- Guides the sliding, turning strut of a drone's nose wheel and houses its spring. Five a year.
- Datum: height above the runway, on the strut's axis; mm.
- The strut is 10 across; its top moves between 270 and 290. It runs in two bought bushes, 10 long, 12 and 11 outside.
- A spring 9.3 across stands on the strut, 64 long when the leg is extended. An M12 x 12 set screw above it adjusts the preload.
- A 4 mm cross pin at 258, fore and aft, turns the strut 30° each way from a steering arm round the sleeve.
- A flange with a 16.1 bore holds the sleeve from 231 to 245, with two 3 mm dowels at 235.5, one from each side.
- Room: belly opening 17 across at about 225; a hatch rim at 354.
- Load: 94 N up and 94 N aft at the wheel's axle, 43 high and 40 behind the axis.
- Grit and spray from below.

It is a long round part with graded bores, so it is turned from 6061-T6, then slotted, drilled and anodised. The flange's bore sets 16 mm outside.

It runs from 188 to 348 mm. The lower bush sits at the mouth and the upper one 73 mm higher. The axle's loads turn the strut with 94 x 150 + 94 x 40 = 17,900 N mm, which puts 245 N on the upper bush.

Two slots, 4.1 mm high, let the pin swing and leave a 5.2 mm web at each side. This is the weakest section: 245 N acts 10 mm above its lower end, and 2,450 N mm on about 22 mm³ is near 110 MPa, against a yield of 275. The webs would stop the pin at about 40°, beyond the 30° used.

Above the bushes a 10.2 mm bore guides the spring. The top 20 mm is tapped M12, which leaves a 2 mm wall that has to hold only the spring's 94 N.

CAD program (FreeCAD, mm):

```python
"""Nose sleeve. z runs up from its lower end, which is 188 mm above the runway; +y is aft."""

import FreeCAD as App
import Part
from FreeCAD import Vector

SIDES = (1, -1)
OUT = Vector(1, 0, 0)
FITTED_M3 = 3.1
SLEEVE_D = 16
SLEEVE_Z = (188, 348)
STEER_PIN_Z, STEER_SLOT, SLEEVE_WEB, SLEEVE_TAP, SLEEVE_CORE = 258, 4.1, 5.2, 20, 10.2
BUSH_SEATS = ((12, 10), (11, 83))
DOWEL_Z = 235.5  # two dowels set the sleeve's height and turn in its flange, and carry the landing


def pad(xs, ys, zs):
    """A rectangle between xs and ys, extruded between zs."""
    return Part.makeBox(abs(xs[1] - xs[0]), abs(ys[1] - ys[0]), abs(zs[1] - zs[0]),
                        Vector(min(xs), min(ys), min(zs)))


def lathe(*profile):
    """A profile of (radius, z) revolved about z."""
    points = [Vector(radius, 0, z) for radius, z in profile]
    face = Part.Face(Part.makePolygon(points + points[:1]))
    return face.revolve(Vector(0, 0, 0), Vector(0, 0, 1), 360)


def about(middle, size):
    return middle - size / 2, middle + size / 2


length, pin = SLEEVE_Z[1] - SLEEVE_Z[0], STEER_PIN_Z - SLEEVE_Z[0]
r, core, ((wide, shallow), (narrow, deep)) = SLEEVE_D / 2, SLEEVE_CORE / 2, BUSH_SEATS

piece = lathe((wide / 2 + 0.3, 0), (r - 0.5, 0), (r, 0.5), (r, length - 0.5), (r - 0.5, length), (6, length), (6, length - SLEEVE_TAP), (core, length - SLEEVE_TAP),
              (core, deep), (narrow / 2, deep), (narrow / 2, shallow), (wide / 2, shallow), (wide / 2, 0.3))  # M12 for the preload screw
piece = piece.cut(Part.makeCylinder(FITTED_M3 / 2, 2 * SLEEVE_D, Vector(-SLEEVE_D, 0, DOWEL_Z - SLEEVE_Z[0]), OUT))
for s in SIDES:
    piece = piece.cut(pad((-SLEEVE_D, SLEEVE_D), (s * SLEEVE_WEB / 2, s * SLEEVE_D), about(pin, STEER_SLOT)))  # the ends of these slots limit the steering

result = piece
Part.show(result)
```
